- **Job:** one of eight side-by-side chutes, 300 mm apart, down which rice seedling mats slide to the planting claws.
- **Datum:** s runs up the chute from the picking edge, y from its middle, n = 0 is the mats' sliding face. The face follows a 4,500 mm radius, from 50° steep at the bottom to 34° at the top.
- **Mats:** 280 mm wide, 20 mm thick, two in line, 1,160 mm in all, 14 kg, wet.
- **Below:** a fixed rail ends at s = 24; the chute shuttles along it.
- **Supports:** aluminium, tops at n = −3, with 4.8 mm screws (heads 9 mm wide, 4 mm high) at s = 90 (y = ±110), 440 (±100), 900 (±55) and 1,240 (±42).
- **Feed belts:** two, 70 mm wide, at y = ±60, round 50 mm rollers at s = 150 and 370. Cleats rise to n = 3.
- **Ratchet levers:** at s = 370, y = 115 in one chute and −115 in its neighbour, up to n = 1.
- **Top end:** at most s = 1,310.
- **Number:** 2,400 a year.

Wet mats must slide by their own weight on a 34° slope, so the face should be smooth and slippery. Polypropylene is both, and does not rot. At 2,400 a year, one large injection mould pays, provided all eight chutes are alike.

So every lane has both small windows for the ratchet levers, at y = ±115, though only two lanes use one. Two long windows, 70.8 mm wide, let the belt cleats reach the mats from s = 128 to 392.

The floor is 3 mm thick and rests on the supports. It starts at s = 26, 2 mm clear of the fixed rail, and ends at 1,285, beyond the second mat. Fences 32 mm high stand above the soil. They leave 292 mm between them at the floor, room for a 280 mm mat that has swollen. They thin from 3.3 mm to 1.8 mm, so they leave the mould.

At 298.5 mm wide, neighbours keep a 1.5 mm gap, which they need in the sun. When 30 °C warmer than at fitting, polypropylene outgrows the aluminium supports by 2.9 mm per metre. That is 0.9 mm across the lane, so with a gap of 0.6 mm neighbours would jam, and 3.3 mm between the end screws, where round 5.8 mm holes would give only 1 mm. So only the holes at s = 90 are round. Those at s = 440, 900 and 1,240 are slots, 16 mm long up the chute, and their screws are driven only until the heads touch, so that the lane can slide under them.

Seven low ribs from s = 415 to 820 lift the mat, so less wet soil sticks to the floor. They slope down to the floor over 20 mm at both ends. Square ends would meet a mat sliding down with seven 4 mm steps at s = 820, and would lean outward by up to 0.2 mm, which hooks them in the mould. The screw heads at s = 90 and 900 stand as high in the mat's way, so a ramp of the same slope, 10 mm wide, leads over each of them: 4 mm high at 12 mm above the screw, and down to the floor 20 mm further up. Its lower end leans 10° up the chute, since a square one at s = 102 would hook in the mould by 0.5 mm. The heads at s = 440 need no ramp, as they stand between ribs of their own height, nor do those at 1,240, which lie above the second mat.

The model, in CadQuery:

```python
"""Lane. The origin lies on the sliding face, in its middle, at s = 655.5; x points up the chute and z out of the face."""

import math
import cadquery as cq

ROW_PITCH = 300
BED_RADIUS = 4500
KICK_Y = 35
CROSS_RAILS_S = (440, 600, 900, 1240)
LANE, LANE_WALL, LANE_FENCE, LANE_RIBS, LANE_SCREWS = (26, 1285), 3, 32, (415, 820), [(90, 110), (CROSS_RAILS_S[0], 100), (900, 55)]
ROLLERS_S = (150, 370)
FEED_BELT = (70, 3)
BELTS_Y = 60
FINGERS = (5, 42, 22)
LANE_GAP, SLOT = 1.5, 16  # room for the lane to grow in the sun: between neighbours, and along the chute at all but the lowest screws
RIDGE, RAMP_AT, RAMP_LEAN = (4, 20), 12, 10  # height of ribs and ramps and length of their slopes; a ramp's start above its screw, and the lean of its lower end


def both(*values):
    return sorted({s * v for v in values for s in (-1, 1)})


def lane_seat(s, n=0):
    """x points up the bed, z stands on it."""
    angle, r = (s - sum(LANE) / 2) / BED_RADIUS, BED_RADIUS + n
    return cq.Location((r * math.sin(angle), 0, r * math.cos(angle) - BED_RADIUS), (0, 1, 0), math.degrees(angle))


def section(points):
    """A wire through corners (y, n) across the lane."""
    return cq.Wire.makePolygon([cq.Vector(0, y, n) for y, n in points], close=True)


def along_lane(points, start, end):
    """Lofts a section (y, n) up the bed's curve."""
    stations = [lane_seat(start + (end - start) * k / 4) for k in range(5)]
    return cq.Workplane(obj=cq.Solid.makeLoft([section(points).moved(seat) for seat in stations]))


def ridge(y, half, stations):
    """Lofts a ridge on the floor through stations (s, n of its top, lean up the chute); half: half its width at the floor."""
    wires = []
    for s, n, lean in stations:
        wire = section([(y - half - 0.16, -1), (y + half + 0.16, -1), (y + half - 0.16 * n, n), (y - half + 0.16 * n, n)])
        wires.append(wire.moved(lane_seat(s) * cq.Location((0, 0, 0), (0, 1, 0), lean)))
    return cq.Workplane(obj=cq.Solid.makeLoft(wires, True))


def lane_screws():
    return [(s, y) for s, half in [*LANE_SCREWS, (CROSS_RAILS_S[-1], FINGERS[1])] for y in both(half)]


def spot(place):
    return place.toTuple()[0]


def x(s):
    return spot(lane_seat(s, -LANE_WALL / 2))[0]


def openings(points):
    """The workplane for cutters that run from z = -60 to z = 10."""
    return cq.Workplane("XY", origin=(0, 0, -60)).pushPoints(points)


edge = (ROW_PITCH - LANE_GAP) / 2
half = [(edge, -LANE_WALL), (edge, -1), (edge - 0.7, LANE_FENCE), (edge - 2.5, LANE_FENCE), (edge - 3.3, 0)]
(low_x, _, low_z), (high_x, _, high_z) = [spot(lane_seat(s, -1)) for s in LANE]
(first, last), (tall, slope) = LANE_RIBS, RIDGE
toe = -tall / slope  # each slope runs on for 1 mm, into the floor
rib = [(first - 1, toe, 0), *[(first + slope + (last - first - 2 * slope) * k / 8, tall, 0) for k in range(9)], (last + 1, toe, 0)]

lane = along_lane([(-y, n) for y, n in half[::-1]] + half, LANE[0] - 10, LANE[1] + 10)
for y in range(-120, 121, 40):
    lane = lane.union(ridge(y, 1.44, rib))
for s, off in LANE_SCREWS[::2]:  # ramps lead the mats over the screws that stand on the bare floor
    for y in both(off):
        lane = lane.union(ridge(y, 5, [(s + RAMP_AT, tall, RAMP_LEAN), (s + RAMP_AT + slope + 1, toe, 0)]))

lane = lane.intersect(
    cq.Workplane("XZ")
    .polyline([(low_x, low_z), (low_x, -60), (high_x, -60), (high_x, high_z), (high_x - 40, 60), (low_x + 40, 60)])
    .close()
    .extrude(ROW_PITCH, both=True)
)

belt_start, belt_end = x(ROLLERS_S[0] - 22), x(ROLLERS_S[1] + 22)
belts = (
    openings([((belt_start + belt_end) / 2, y) for y in both(BELTS_Y)])
    .rect(belt_end - belt_start, FEED_BELT[0] + 0.8)
    .extrude(70)
    .edges("|Z")
    .fillet(2)
)
kicks = (
    openings([(x(ROLLERS_S[1]), y) for y in both(ROW_PITCH / 2 - KICK_Y)])
    .rect(40, 20)
    .extrude(70)
    .edges("|Z")
    .fillet(2)
)
holes = openings([(x(s), y) for s, y in lane_screws() if s == LANE_SCREWS[0][0]]).circle(5.8 / 2).extrude(70)
slots = (
    openings([(x(s), y) for s, y in lane_screws() if s != LANE_SCREWS[0][0]])
    .rect(SLOT, 5.8)
    .extrude(70)
    .edges("|Z")
    .fillet(2.8)
)
lane = lane.cut(belts).cut(kicks).cut(holes).cut(slots)

result = lane
```
